A sideboard's serving top is made of boards joined edge to edge and sanded as one. This is the rearmost.

Datum: the cabinet's middle, the top's rear edge, the top's underside.

- The top is 1600 mm long. The next board is 22 mm thick, and its rear edge lies 130 mm in front of the datum. The faces must stay level while the joint is glued.
- Four clamps hold the board down from below, 160 and 600 mm either side of the middle and 84 mm in front of the rear edge. Their 4 mm screws enter 17 mm.
- The top carries 50 kg, spread out.
- Owners must be able to sand out scratches and ring marks.
- Hands and cloths pass over the ends and the rear edge.
- One per cabinet, 400 a year.

Repeated sanding rules out veneer, so this is a solid acacia board, 1600 × 130 × 22 mm, lacquered, with the grain along its length.

The front edge has five holes for 6 mm dowels at mid-thickness, 370 mm apart, the outer ones 60 mm from the ends. They keep the two faces level in the clamps, so little has to be sanded off. Each hole is 16 mm deep, enough for half of a 30 mm dowel.

Four 2.8 mm pilot holes from below take the clamps' screws. They are 18.5 mm deep for 17 mm of screw and leave 3.5 mm under the serving face. They lie 46 mm from the jointed edge, well behind the dowels.

The upper edges at the ends and the rear are broken by 1.5 mm. The jointed edge stays sharp, since a bevel there would leave a groove in the top.

CAD program (FreeCAD, mm):

```python
"""Rear top board.

The origin is on the underside, at the middle of the board's length and width:
65 mm in front of the rear edge. +Y points to the rear and +Z up.
"""

import FreeCAD as App
import Part
from FreeCAD import Vector

WIDTH = 1600
DEPTH = 400
EASE = 1.5  # broken edges
TOP_T = 22
OUTER_BOARD = 130
OUTER_BOARD_Y = (DEPTH - OUTER_BOARD) / 2
BACK = DEPTH / 2
REAR_T = 24
INNER_BACK = BACK - REAR_T
DOWEL_HOLE = (6.1, 16)
TOP_DOWELS = range(-740, 741, 370)
BUTTON_SCREW = (4, 35)
PILOT = {3: 2.1, 4: 2.8}
PILOT_DEPTH = {3: 15, 4: 18.5}
BUTTON_REACH = 60
REAR_BUTTON_Y = INNER_BACK - BUTTON_REACH
BUTTON_X = (-600, -160, 160, 600)

width = OUTER_BOARD
screws = [(x, REAR_BUTTON_Y - OUTER_BOARD_Y) for x in BUTTON_X]

board = Part.makeBox(WIDTH, width, TOP_T, Vector(-WIDTH / 2, -width / 2, 0))
top_edges = [
    e
    for e in board.Edges
    if e.CenterOfMass.z > TOP_T - 0.01 and e.CenterOfMass.y > -width / 2 + 0.01
]
board = board.makeChamfer(EASE, top_edges)

pilot_radius = PILOT[BUTTON_SCREW[0]] / 2
pilot_depth = PILOT_DEPTH[BUTTON_SCREW[0]]
holes = [
    Part.makeCylinder(pilot_radius, pilot_depth, Vector(x, y, 0))
    for x, y in screws
]

dowel_d, dowel_depth = DOWEL_HOLE
holes += [
    Part.makeCylinder(
        dowel_d / 2, dowel_depth, Vector(x, -width / 2, TOP_T / 2), Vector(0, 1, 0)
    )
    for x in TOP_DOWELS
]

result = board.cut(holes)
Part.show(result)
```
